This piece carries everything on a palm-sized quadcopter; we need 300 a year. Measure from its centre, nose toward -y. Four motors stand on top at 36 mm radius, on the diagonals. Each has four M2 threads on a 9 mm circle, two of them in line with the diagonal, and a 3.2 mm shaft clip that reaches below its mounting face. M2 screws for the circuit boards rise at 14.14 mm on the x and y axes, and their heads must not stand proud underneath, where an 18 mm wide battery hangs in an 8 x 1.2 mm strap. A propeller guard is held by 2 mm screws at 48 mm radius on the diagonals. Two 1.8 mm battery leads run off over the rear and are tied down there with a 2.5 mm cable tie.

A wall knock puts 10 N inward on the guard, 11.4 mm above the motors' mounting faces. A hard landing puts 10 N up under one motor. Carbon laminate can't be cut here.

Stiffness at low mass decides this piece, so it is 7075-T6 sheet, 1.9 mm thick, routed, then tumbled and anodised. All holes, countersinks and edges are reached from the underside in one setting.

The arms are 7 mm wide. A landing bends them to 10 x 22.5/(7 x 1.9²/6) = 53 MPa. The wall knock is worst beside the guard screw's hole, where 3.7 mm of width remains: 10 x 12.4/(3.7 x 1.9²/6) = 56 MPa. The alloy yields near 500 MPa.

Each arm widens to a 14.6 mm round pad under its motor, with a 4 mm hole that clears the shaft clip. Four lugs carry the board screws, whose 4.6 mm countersinks let the heads sit flush. Two 10 x 1.8 mm slots pass the strap, and a 12 mm hole between them saves weight. The rear lug runs on as a tail to 29.5 mm, with a notch in each edge that keeps the cable tie from sliding.

The part in CadQuery (millimetres):

```python
"""Frame. One X plate with four lugs for the stack; the rear one runs on as a tail."""

from math import hypot, sqrt
import cadquery as cq

MOTOR_R = 36  # centre to each motor
ARMS = (45, 135, 225, 315)
STACK = 20  # standard 20 x 20 M2 pattern, turned 45 degrees
STACK_R = STACK / sqrt(2)
M2_CLEAR = 2.2
FRAME_T = 1.9
CENTRE, ARM_W, PAD_R, TIP_R, TIP_AT, LUG_R, FRAME_FILLET = 24, 7, 7.3, 2.8, 48, 3.8, 1.8
MOTOR_PCD, RELIEF_D = 9, 4  # standard 11xx motor face: 4 x M2 on 9 mm
SINK_D = 4.6  # countersinks for ISO 10642 M2
SLOT_X, SLOT_L, SLOT_W, OPENING_D = 9.6, 10, 1.8, 12  # strap slots, and a lightening hole between them
TAIL_END, TAIL_CORNER, TIE_AT, TIE_NOTCH = 29.5, 1.5, 26.2, 0.8  # the battery lead is tied to a notched tail

PAD_ROOT = MOTOR_R - sqrt(PAD_R**2 - (ARM_W / 2) ** 2)  # where the arm's flanks meet the motor pad


def drop(x0, r0, x1, r1):
    """Corners of the tangent flanks between two circles on the x axis."""
    s = (r0 - r1) / (x1 - x0)
    c = sqrt(1 - s * s)
    return [(x0 + r0 * s, -r0 * c), (x1 + r1 * s, -r1 * c), (x1 + r1 * s, r1 * c), (x0 + r0 * s, r0 * c)]


def hollow_corner(edge):
    """True for the upright edges at which the outline turns inward."""
    x, y = abs(edge.Center().x), abs(edge.Center().y)
    at_centre = abs(max(x, y) - CENTRE / 2) < 0.01
    at_pad = abs(hypot(x, y) - hypot(PAD_ROOT, ARM_W / 2)) < 0.01
    return at_centre or at_pad


def make_arm():
    pad_low, tip_low, tip_high, pad_high = drop(MOTOR_R, PAD_R, TIP_AT, TIP_R)
    r = MOTOR_PCD / 2
    return (
        cq.Workplane("XY")
        .moveTo(0, -ARM_W / 2)
        .lineTo(PAD_ROOT, -ARM_W / 2)
        .threePointArc((MOTOR_R, -PAD_R), pad_low)
        .lineTo(*tip_low)
        .threePointArc((TIP_AT + TIP_R, 0), tip_high)
        .lineTo(*pad_high)
        .threePointArc((MOTOR_R, PAD_R), (PAD_ROOT, ARM_W / 2))
        .lineTo(0, ARM_W / 2)
        .close()
        .extrude(FRAME_T)
        .pushPoints([(MOTOR_R, 0)])
        .circle(RELIEF_D / 2)
        .cutThruAll()
        .pushPoints([(MOTOR_R - r, 0), (MOTOR_R + r, 0), (MOTOR_R, -r), (MOTOR_R, r), (TIP_AT, 0)])
        .circle(M2_CLEAR / 2)
        .cutThruAll()
    )


side_lugs = cq.Workplane("XY").slot2D(2 * STACK_R + 2 * LUG_R, 2 * LUG_R).extrude(FRAME_T)

# front lug and tail
tail = (
    cq.Workplane("XY")
    .moveTo(-LUG_R, -STACK_R)
    .threePointArc((0, -STACK_R - LUG_R), (LUG_R, -STACK_R))
    .lineTo(LUG_R, TAIL_END)
    .lineTo(-LUG_R, TAIL_END)
    .close()
    .extrude(FRAME_T)
    .edges("|Z and >Y")
    .fillet(TAIL_CORNER)
)

tie_x = LUG_R - TIE_NOTCH + FRAME_FILLET
tie_notches = (
    cq.Workplane("XY")
    .pushPoints([(-tie_x, TIE_AT), (tie_x, TIE_AT)])
    .circle(FRAME_FILLET)
    .extrude(FRAME_T)
)

arm = make_arm()
frame = cq.Workplane("XY").rect(CENTRE, CENTRE).extrude(FRAME_T)
for angle in ARMS:
    frame = frame.union(arm.rotate((0, 0, 0), (0, 0, 1), angle))

frame = (
    frame.union(side_lugs)
    .union(tail)
    .edges("|Z")
    .filter(hollow_corner)
    .fillet(FRAME_FILLET)
    .cut(tie_notches)
)

frame = (
    frame.pushPoints([(0, 0)])
    .circle(OPENING_D / 2)
    .cutThruAll()
    .pushPoints([(-SLOT_X, 0), (SLOT_X, 0)])
    .slot2D(SLOT_L, SLOT_W, 90)
    .cutThruAll()
)

frame = (
    frame.faces("<Z")
    .workplane(origin=(0, 0, 0))
    .polarArray(STACK_R, 0, 360, 4)
    .cskHole(M2_CLEAR, SINK_D, 90)
)

result = frame
```
